Needed 300,000 times a year, this rolling element runs between two hardened cones that share an apex, an inner one of 8° a side and an outer one of 11.2°, in grease at -30 to 120 °C. Measured from the apex along the element's own axis, a guiding rib stands at 248 mm and a retaining rib at 222.2 mm, which it must not touch while running; the inner cone bears on it from 245.9 to 224 mm. Shocks press it between the cones with 39 kN and push it against the guiding rib with 2.2 kN, in sliding contact on a ground land that is tilted 1.4° from square to the element's axis and reaches in to 4.4 mm from that axis.

Half the angle between the cones gives the taper: 1.6° a side, so 13.85 mm diameter at the large end, before the crown. A length of 25.5 mm leaves 0.3 mm at the retaining rib.

At 300,000 a year it is cold headed from wire. 16MnCr5 heads well while soft and is then case hardened for the contact pressure. Flank and large end are ground.

The large end is a shallow sphere, so that it slides on the rib's land and not on an edge. I want the contact about 5.1 mm off the axis, between the land's inner limit at 4.4 mm and the roller's rounded corner. That sets the radius: 5.1/sin 1.4° = about 210 mm.

The corners are 1.1 mm, and the flank still runs past both ends of the inner cone's contact. If it were straight, shocks would overload it at those two ends. So the flank has a ground crown, an arc of about 2 m radius that falls away by 0.03 mm on the radius at 245.9 and 224 mm from the apex. A dimple 6 mm wide and 0.8 mm deep in each end stays clear of the rib contact; at the large end it leaves only a band to grind.

CAD program (FreeCAD, mm):

```python
"""Roller. stock: what is left on the flank and the large end for grinding."""

from math import radians, sqrt, tan
import FreeCAD as App
import Part
from FreeCAD import Vector

REACH = 248  # from the apex to a roller's large end
ROLLER_TAPER = 1.6  # a side
ROLLER_D = 2 * REACH * tan(radians(ROLLER_TAPER))  # at the large end, before the crown
ROLLER_LENGTH = 25.5
ROLLER_CORNER = 1.1
CONTACT_Z, CONTACT_HALF = 13.05, 10.95  # middle of the inner cone's contact, from the large end, and half its length
CROWN_DROP = 0.03  # of the flank's radius where that contact ends, to unload its edges
END_RADIUS = 210  # spherical large end, 85% of its distance from the apex
DIMPLE_D, DIMPLE_DEPTH = 6, 0.8  # in both ends


def roller_r(z):
    """Radius of a roller at z from its large end."""
    crown = CROWN_DROP * ((z - CONTACT_Z) / CONTACT_HALF) ** 2
    return ROLLER_D / 2 - z * tan(radians(ROLLER_TAPER)) - crown


stock = 0
corner = ROLLER_CORNER

# where the flank meets the spherical end
slope = tan(radians(ROLLER_TAPER))
base_r = roller_r(-stock) + stock
b = END_RADIUS + base_r * slope
rise = (b - sqrt(b**2 - (1 + slope**2) * base_r**2)) / (1 + slope**2)
rim_r = base_r - rise * slope
mid_rise = END_RADIUS - sqrt(END_RADIUS**2 - (rim_r / 2) ** 2)

ball = (DIMPLE_D**2 / 4 + DIMPLE_DEPTH**2) / (2 * DIMPLE_DEPTH)
dimples = [
    Part.makeSphere(ball, Vector(0, 0, z))
    for z in (DIMPLE_DEPTH - ball, ROLLER_LENGTH - DIMPLE_DEPTH + ball)
]

end_centre = Vector(0, 0, -stock)
large_rim = Vector(rim_r, 0, rise - stock)
small_rim = Vector(roller_r(ROLLER_LENGTH) + stock, 0, ROLLER_LENGTH)
small_centre = Vector(0, 0, ROLLER_LENGTH)
profile = Part.Wire([
    Part.Arc(end_centre, Vector(rim_r / 2, 0, mid_rise - stock), large_rim).toShape(),
    Part.Arc(large_rim, Vector(roller_r(CONTACT_Z) + stock, 0, CONTACT_Z), small_rim).toShape(),
    Part.LineSegment(small_rim, small_centre).toShape(),
    Part.LineSegment(small_centre, end_centre).toShape(),
])

roller = Part.Face(profile).revolve(Vector(0, 0, 0), Vector(0, 0, 1), 360)
rims = [e for e in roller.Edges if e.isClosed() and not e.Degenerated]  # both rims; the seams are open
roller = roller.makeFillet(corner, rims).cut(dimples)

result = roller
Part.show(result)
```
